Where a robot's forearm tube is screwed on, a spanner groove stays open and has to be filled once the screws are tight. The groove is 5 mm wide and closed on both sides, with a floor of 45.8 mm diameter. A rubber band, 5.2 mm wide, is then stretched over it at 73 mm diameter and needs support across its width. Ten hexagon heads stand in the groove on a 62 mm circle. They are 6.35 mm across corners and rise 2.6 mm from its front wall. The filling must come out again by hand for service, carries no load but the band's squeeze, and may get splashed. Each arm has two such grooves, and 2,000 arms are built a year.

A closed ring couldn't get into a groove with walls on both sides, so each piece is half a ring. The halves leave a 1 mm split, which also has room for the gate's scar.

The section is an L. A rim 4.8 mm wide and 1.8 mm thick lies at 73 mm diameter under the band. A web, also 1.8 mm thick, runs along the groove's rear wall down to its floor and keeps the rim from sinking. It starts 3.1 mm from the front wall and passes over the 2.6 mm screw heads with 0.5 mm to spare. The rim's inside clears their corners by 0.4 mm.

With 0.1 mm of play on each side the half slips in by hand, and the band keeps it there. At 8,000 a year a mould pays. Acetal doesn't mind splashes, and the rim leans by 0.1 mm to leave the mould.

CAD program (build123d, mm):

```python
"""Band seat. Half a ring. At the forearm tube's ends a sliding ring has no room to slide, so two of these close each spanner groove"""

from math import cos, radians, sin
from types import SimpleNamespace
from build123d import *

REAM_RUN_OUT = 0.6
COUPLING = 11  # from a housing's shoulder to the rim of the next port
RECESS = 5  # depth of a port's centring recess, and thickness of the keyhole plate in it
SPANNER_GAP = 5  # the lane for an open-ended spanner 4 thick
RING_THICK = 1.5
PORT_RIM = 2.5
WALL = 3
PLATE_LIP = 1.5
TRACK_RELIEF = 0.06  # the front bearing slips over the seal's track
PRELOAD_GAP = 0.8  # room of the wave washer
LINING = 0.8
HUB_FLANGE = 1.5
KEY_LENGTH = 8
PIN_CLEAR = 0.5
PIN_CROWN = 2
BOARD_THICK = 1.6
OUTPUT_RING, OUTPUT_RING_GAP = 2.5, 1.3  # the output encoder ring, and its distance under the board


def polar(radius, angle):
    return (radius * cos(radians(angle)), radius * sin(radians(angle)))


def evenly(count, first=0):
    return [first + 360 * k / count for k in range(count)]


def pairs(count, apart):
    return [angle + side * apart / 2 for angle in evenly(count) for side in (-1, 1)]


def circle(diameter, angles):
    return [polar(diameter / 2, angle) for angle in angles]


class Module(SimpleNamespace):
    """One size of joint. Z is its axis and points to the cap; the side port points along X from the origin."""

    __hash__ = object.__hash__

    def __init__(m, **sizes):
        super().__init__(**sizes)
        m.spigot_d = m.port_d - 2 * PORT_RIM
        m.lip_d = m.port_d - 2 * RING_THICK
        m.room_d = m.barrel_d - 2 * WALL
        m.sleeve_bore = m.stator_d - 2
        m.shaft_bore = m.tube_d + 1
        m.track_d = m.journal - TRACK_RELIEF
        m.guide_d = m.pin_d + 2
        m.pin_length = m.guide + 0.5
        m.motor_ring = m.neck_d  # the brake cover lifts off over it
        m.rib_angles = evenly(m.gear_screws, 180 / m.gear_screws)
        m.step = m.nose + COUPLING + m.port  # to the axis of the next module
        # Levels along the axis, from the output to the cap.
        m.z_mate = -m.nose - COUPLING
        m.z_face = m.z_mate - RECESS
        m.z_spline = m.z_mate + SPANNER_GAP
        m.z_flange_back = m.z_spline + 1.5  # its collar centres on the circular spline
        m.z_inner_ring = m.z_spline + m.spline_w
        m.z_outer_ring = m.z_inner_ring + 1
        m.z_hat = m.z_outer_ring + m.gear_w
        m.z_rollers = m.z_hat - m.gear_w / 2 + 1
        m.z_plate = m.z_hat + m.hat_w
        m.z_seat = m.z_plate + m.plate
        m.z_wave = m.z_spline + 0.5
        m.z_wave_back = m.z_wave + m.spline_w + 4
        m.z_nose_seal = m.z_face + 3
        m.z_shaft_front = m.z_nose_seal + 0.3
        m.z_shaft_nose = m.z_nose_seal + m.seal_w + 0.4
        m.z_clip_room = m.z_wave - m.clip_t - 0.4
        m.z_seal = m.z_plate + PLATE_LIP
        m.z_washer_seat = m.z_seal + m.seal_w + 0.5
        m.z_front_bearing = m.z_washer_seat + PRELOAD_GAP
        m.z_stack_back = m.z_stack + m.stack
        m.z_deck = m.z_stack_back + m.winding + 3
        m.z_cover = m.z_deck + m.plate
        m.z_hub = m.z_cover + 1 - PLATE_LIP
        m.z_rear_bearing = m.z_hub - m.bearing_w
        m.z_bearing_boss = m.z_rear_bearing - m.snap_t - 1.5
        m.z_sleeve = m.z_hub + 0.4
        m.z_star_top = m.z_cover_top - m.cover_plate - 1.5
        m.z_star = m.z_star_top - m.star_t
        m.z_preload_ring = m.z_star - LINING - m.star_t
        m.z_slip_spring = m.z_preload_ring - m.spring_fitted
        m.z_pin_top = m.z_star - PIN_CLEAR
        m.z_guide_top = m.z_star - LINING
        m.z_pin_floor = m.z_guide_top - m.guide - REAM_RUN_OUT
        m.pin_spring_fitted = m.z_pin_top - PIN_CROWN - m.z_pin_floor
        m.z_neck = m.z_star_top + LINING + HUB_FLANGE
        m.z_motor_ring = m.z_cover_top + 1
        m.z_hub_end = m.z_motor_ring + 4
        m.z_tube_bearing = m.z_hub_end - m.tube_bearing_w
        m.z_shaft_end = m.z_tube_bearing - 1
        m.z_key = m.z_shaft_end - 1.5 - KEY_LENGTH / 2
        m.z_board = m.z_cover_top + m.spacer
        m.z_board_top = m.z_board + BOARD_THICK
        m.z_output_ring = m.z_board - OUTPUT_RING_GAP - OUTPUT_RING
        m.z_tube_end = m.z_output_ring + OUTPUT_RING - 0.3
        m.z_pillar_top = m.z_cover_top + m.pillar
        m.inner_spots = [(-5, -m.inner_spacers), (5, -m.inner_spacers)]


SMALL = Module(
    name="Small", barrel_d=78, port_d=76, nose=43, port=48.5, rim=31, top=60, blend=4, arch=20,
    screw=3, coupling_circle=62, coupling_angles=[a for a in evenly(12) if a % 180], keyhole=7, twist=10, spanner_room=16.2, tightened=1.2,
    spoke=6, spoke_angles=evenly(12), rib_rings=(12.5, 26), window=12, window_to=21,
    pillar=28, pillar_spots=circle(62, evenly(3, 60)), cap_wall=2.2, cap_flare=7, cap_flat=23, cap_slope=22,
    groove_circle=52.8, spline_circle=44, spline_angles=pairs(3, 36), tube_flange=28, tube_circle=22.5,
    # Strain wave gear, size 14
    gear_size=14, ratio=101, gear_d=70, gear_w=14, gear_circle=64, gear_screws=8, gear_screw=25, hat_w=2.5,
    spline_d=50, spline_w=6, cup_d=36, roller_circle=54, roller=4, rollers=30,
    # Motor and its shaft
    stator_d=52, stator_bore=30, slots=12, poles=14, z_stack=-12, stack=14, winding=4, rotor_bore=20,
    bearing="6803", journal=17, bearing_d=26, bearing_w=5, bearing_preload=40, snap_groove=26.8, snap_t=1.2, plate=3,
    seal_d=23, nose_d=13, nose_seal_d=19, seal_w=3,
    seat_d=15, wave_press=0.02, flats=14, clip_groove=14.3, clip_t=1, hub_bore=16, key=2, key_sunk=1.2,
    tube_d=10, tube_bore=8, tube_bearing="6800", tube_bearing_d=19, tube_bearing_w=5, bush_bore=2.1,
    # Brake and encoders
    sleeve_d=22, sleeve_flats=20, sleeve_groove=21, lining_d=30, neck_d=26, ring_seat=22, star_t=1.21, star_ring=33, star_tip=41, tooth=2.5, tooth_flank=5,
    spring_d=27, spring_free=6.5, spring_fitted=2.5, spring_rate=7.5,
    z_cover_top=26, cover_room=52, cover_plate=3, cover_screw=25, cover_angles=(22.5, 112.5, 247.5, 337.5), notch_r=27.5,
    pin_r=20.5, pin_d=6, pin_bore=3.3, guide=10, pin_spring_d=3, pin_spring_wire=0.2, pin_spring_coils=20, pin_spring_free=16,
    solenoid_r=22, solenoid_d=11, solenoid_h=12, solenoid_thread=6, solenoid_force=0.4, plunger_d=5, rod_d=1.5,
    output_ring=30, reader_chip="iC-MU", pole_width=1.28, chip_r=11.2,
    board_d=68, board_hole=6, spacer=15, spacer_spots=circle(58, (40, 140)), inner_spacers=20, plug_room=(7, 1.5),
    plugs={"J1": (17, 0, 0), "J2": (-21, 0, 90), "J3": (22, -11, 90), "J4": (-15, -12, 45), "J5": (0, 28.5, 270), "J6": (-19, 11, 270), "J7": (20.5, 11, 270)},
    rated=13.5, peak=34, speed=180, motor="0.25 Nm, 0.6 Nm peak, 3050 rpm, 80 W", motor_amps=2.5,
)
END_NECK = SMALL.coupling_circle - SMALL.spanner_room
BAND_SEAT_WALL, BAND_SEAT_PLAY, BAND_SEAT_SPLIT = 1.8, 0.1, 1  # the split has room for the gate's scar


def half_section(corners):
    with BuildSketch(Plane.XZ) as half:
        Polygon(*corners, align=None)
    return half.sketch


def band_seat_profile():
    """The rim carries the band across its width; the web passes over the screw heads and stands on the groove's floor."""
    floor, outer, lean = END_NECK / 2, SMALL.lip_d / 2, 0.1
    front, back, inner = BAND_SEAT_PLAY, SPANNER_GAP - BAND_SEAT_PLAY, outer - BAND_SEAT_WALL
    return [(outer, front), (outer - lean, back), (floor, back), (floor, back - BAND_SEAT_WALL), (inner - lean, back - BAND_SEAT_WALL), (inner, front)]


with BuildPart() as seat:
    revolve(half_section(band_seat_profile()), Axis.Z)
    split(bisect_by=Plane.ZX.offset(BAND_SEAT_SPLIT / 2), keep=Keep.TOP)

result = seat.part
```
